A robot carriage is pulled along its rails by an HTD 3M belt, 9 mm wide and 1.25 mm thick without its teeth, and this piece ties the belt to the carriage's bracket against 60 N, with peaks of 100 N. The belt's smooth back lies on the bracket's upright face, 22 mm wide, with its middle 11 mm above the bracket's foot; two M3 threads sit 20 mm above the foot, 5 mm to each side, the face ends at 24 mm, and the corner at the foot has a 3.2 mm radius. The belt's other run passes 28 mm behind the toothed side, and 150 pieces a year are required.

Friction alone would depend on how hard the screws are tightened, so the clamp takes the pull by form. Seven grooves at 3 mm pitch receive the belt's teeth: 100 N is then about 14 N a tooth.

It is a small block of 6061, milled from one side. A channel 9.6 mm wide and 1.25 mm deep takes the belt's body, so that the block closes on the bracket's face and the screws cannot crush the belt. The tooth grooves go 1.3 mm deeper and leave 2.7 mm of metal behind them, 5.25 mm in all, well clear of the other run.

Both screws stand above the belt, where the bracket has its threads. The block is as wide as the bracket and begins 3.5 mm above the foot, just past the corner's radius, so it seats flat.

CAD program (build123d, mm):

```python
"""Belt clamp. Keeps the belt on the bracket (DOG in the names below), and takes its pull by seven teeth.

The belt runs along y; x = 0 is the bracket's upright face, and z = 5.5 the top of its foot.
"""

from build123d import *

FRONT = (1, 0, 0)
CUT = Mode.SUBTRACT
CLEAR = {2: 2.4, 2.5: 2.9, 3: 3.4, 4: 4.5, 5: 5.5, 6: 6.6}
BELT_Z = 16.5
BELT_W = 9
BELT_T = 1.25
BELT_PITCH = 3
DOG_W = 22
DOG_Z = (1, 5.5)
BELT_CLAMP_T, BELT_CLAMP_SCREWS = BELT_T + 4, [(-5, 25.5), (5, 25.5)]


def outline(corners):
    """A sketch through corners (u, v), or (u, v, radius) where they are rounded."""
    with BuildSketch() as sketch:
        Polygon(*[c[:2] for c in corners], align=None)
        for u, v, radius in (c for c in corners if len(c) == 3):
            fillet(sketch.vertices().sort_by_distance((u, v, 0))[0], radius)
    return sketch.sketch


def rectangle(u, v, radius=0):
    return outline([(a, b, radius) if radius else (a, b) for a, b in ((u[0], v[0]), (u[1], v[0]), (u[1], v[1]), (u[0], v[1]))])


def slot(start, end, width):
    with BuildSketch() as sketch:
        SlotCenterPoint(((start[0] + end[0]) / 2, (start[1] + end[1]) / 2), end, width)
    return sketch.sketch


def span(half, middle=0):
    return middle - half, middle + half


def along_x(sketch, x, mode=Mode.ADD):
    """Extrudes a sketch drawn in (y, z) between two values of x."""
    extrude(Plane.YZ.offset(min(x)) * sketch, abs(x[1] - x[0]), dir=FRONT, mode=mode)


def on_x(x, points):
    return [(x, y, z) for y, z in points]


def seats(points, way):
    """A place at each point, with z along way."""
    return [Plane(point, z_dir=way).location for point in points]


def turned(profile, axis=Axis.Z):
    """A solid of revolution through (diameter, position along the axis)."""
    with BuildPart() as part:
        with BuildSketch(Plane.XZ):
            Polygon(*[(d / 2, s) if axis == Axis.Z else (s, d / 2) for d, s in profile], align=None)
        revolve(axis=axis)
    return part.part


def sink(points, way, profile):
    """Holes of a profile (diameter, depth) in a face that looks along way."""
    cutter = turned([(0, 0), *[(d, -depth) for d, depth in profile], *([(0, -profile[-1][1])] if profile[-1][0] else [])])
    with Locations(*seats(points, way)):
        add(cutter, mode=CUT)


def drill(points, way, d, depth):
    sink(points, way, [(d, 0), (d, depth)])


with BuildPart() as part:
    along_x(rectangle(span(DOG_W / 2), (DOG_Z[1] + 3.5, 29.5), 2), (-BELT_CLAMP_T, 0))
    along_x(rectangle(span(DOG_W), span(BELT_W / 2 + 0.3, BELT_Z)), (-BELT_T, 0), CUT)
    for y in (k * BELT_PITCH for k in range(-3, 4)):
        along_x(slot((y, BELT_Z - BELT_W / 2), (y, BELT_Z + BELT_W / 2), 2.1), (-BELT_T - 1.3, 0), CUT)
    drill(on_x(0, BELT_CLAMP_SCREWS), FRONT, CLEAR[3], BELT_CLAMP_T)

result = part.part
```
